The robot's sensor head pans and tilts. This part rides on the pan servo's horn and carries the tilt servo. Datum: the pan axis, at the horn's top face.

- Pan horn: one arm, 12 mm to the middle of its round 4 mm tip and 1.5 mm thick, with a 7 mm hub and a central 2 mm screw. The servo's tower begins 4.6 mm below the datum.
- Tilt axis: crosswise, 2 mm ahead and 9.4 mm up.
- Tilt servo: body 22.6 x 12 mm, 16 mm deep below its lugs. The lug holes lie 8.6 mm ahead of its shaft and 19.2 mm behind, for 2 x 8 screws. The lugs' undersides face right, 4.6 mm left of the pan axis.
- Head: two cheeks with inner faces 18 mm left and right. The right one turns on a 4 mm bush, 5.8 mm long, held to this part by a 2 x 12 screw with a 0.5 mm washer.

Servo stall is 0.127 N m. Hot, sandy; 20 a year.

Everything here hangs on two crossed axes, so one printed piece in ASA holds both, built up from its floor.

The floor is 4.9 mm thick and stops 0.3 mm under the tilt servo. A pocket 1.8 mm deep in its underside takes the pan horn's outline, so the arm carries the torque and the screw only holds the yoke down. The screw's head is sunk and bears on a 1.2 mm web.

Two posts, 4.8 mm wide and 6.5 mm deep, stand behind the servo's lugs, with 1.6 mm pilots for the screws.

On the other side a pivot wall rises to the tilt axis. Its face is 17.6 mm from the pan axis, which leaves the cheek 0.4 mm of play. The wall is 5.6 mm thick: the 12 mm screw loses 6.3 mm to bush and washer, and the remaining 5.7 mm uses the full wall. Behind it 0.6 mm stays free to the servo's body.

The model, in CadQuery:

```python
"""Yoke. It sits on the pan servo's horn and carries the tilt servo and the pivot.
Its origin lies on the pan axis in its underside, 1.8 below the horn's top face; x runs to the left, y to the rear, z up."""

import cadquery as cq

M2_CLEAR = 2.4
PILOT_20 = 1.6
PILOT_DEPTH = 7
SERVO_L = 22.6
SERVO_W = 12
SERVO_HOLES = 27.8
SERVO_MID = (SERVO_L - SERVO_W) / 2
LUG_XS = (SERVO_MID - SERVO_HOLES / 2, SERVO_MID + SERVO_HOLES / 2)
HORN_TOP = 15.2
HORN_HUB_D = 7
HORN_ARM = 12
HORN_TIP_D = 4
HORN_SEAT, HORN_WEB, SERVO_PLAY = 1.8, 1.2, 0.3
PAN_Z = 27.4
TILT_AHEAD, TILT_Z = 2, 52
CHEEK_X = 18
CHEEK_R = 5.2
CHEEK_GAP = 0.4
YOKE_WALL = 5.6


def horn_outline(play=0.0):
    """The one-armed servo horn, pointing along x."""
    hub, tip = HORN_HUB_D / 2 + play, HORN_TIP_D / 2 + play
    return (
        cq.Sketch()
        .circle(hub)
        .polygon([(0, -hub + 0.6), (HORN_ARM, -tip), (HORN_ARM, tip), (0, hub - 0.6), (0, -hub + 0.6)])
        .push([(HORN_ARM, 0)])
        .circle(tip)
        .reset()
        .clean()
    )


def horn_seat(thickness):
    """What a piece on a horn gives up: the horn's pocket, the screw's hole and room for its head. The piece starts at z = 0."""
    return (
        cq.Workplane("XY")
        .placeSketch(horn_outline(0.1))
        .extrude(HORN_SEAT)
        .union(cq.Workplane("XY").circle(M2_CLEAR / 2).extrude(thickness))
        .union(cq.Workplane("XY", origin=(0, 0, HORN_SEAT + HORN_WEB)).circle(2.3).extrude(thickness))
    )


YOKE_Z = PAN_Z + HORN_TOP - HORN_SEAT
TILT_SERVO_X = CHEEK_X + HORN_SEAT - HORN_TOP

axis_z, left = TILT_Z - YOKE_Z, CHEEK_GAP - CHEEK_X
floor = axis_z - SERVO_W / 2 - SERVO_PLAY
front, back = -TILT_AHEAD + LUG_XS[0] - 2.4, -TILT_AHEAD + LUG_XS[1] + 2.4

plan = [
    (left, -TILT_AHEAD - CHEEK_R),
    (-6, front),
    (TILT_SERVO_X, front),
    (TILT_SERVO_X, back),
    (-6, back),
    (left, -TILT_AHEAD + CHEEK_R),
]

# posts for the lugs
posts = (
    cq.Workplane("YZ", origin=(TILT_SERVO_X, 0, 0))
    .pushPoints([(y - TILT_AHEAD, (axis_z + 3) / 2) for y in LUG_XS])
    .rect(4.8, axis_z + 3)
    .extrude(-6.5)
)

# pivot wall
pivot_wall = (
    cq.Workplane("YZ", origin=(left, 0, 0))
    .moveTo(-TILT_AHEAD - 5, 0)
    .lineTo(-TILT_AHEAD - 5, axis_z)
    .threePointArc((-TILT_AHEAD, axis_z + 5), (-TILT_AHEAD + 5, axis_z))
    .lineTo(-TILT_AHEAD + 5, 0)
    .close()
    .moveTo(-TILT_AHEAD, axis_z)
    .circle(PILOT_20 / 2)
    .extrude(YOKE_WALL)
)

pilots = (
    cq.Workplane("YZ", origin=(TILT_SERVO_X, 0, 0))
    .pushPoints([(y - TILT_AHEAD, axis_z) for y in LUG_XS])
    .circle(PILOT_20 / 2)
    .extrude(-PILOT_DEPTH)
)

result = (
    cq.Workplane("XY")
    .polyline(plan)
    .close()
    .extrude(floor)
    .union(cq.Workplane("XY").circle(HORN_HUB_D / 2 + 2.5).extrude(floor - SERVO_PLAY))
    .union(posts)
    .union(pivot_wall)
    .cut(pilots)
    .cut(horn_seat(floor).rotate((0, 0, 0), (0, 0, 1), 90))
)
```
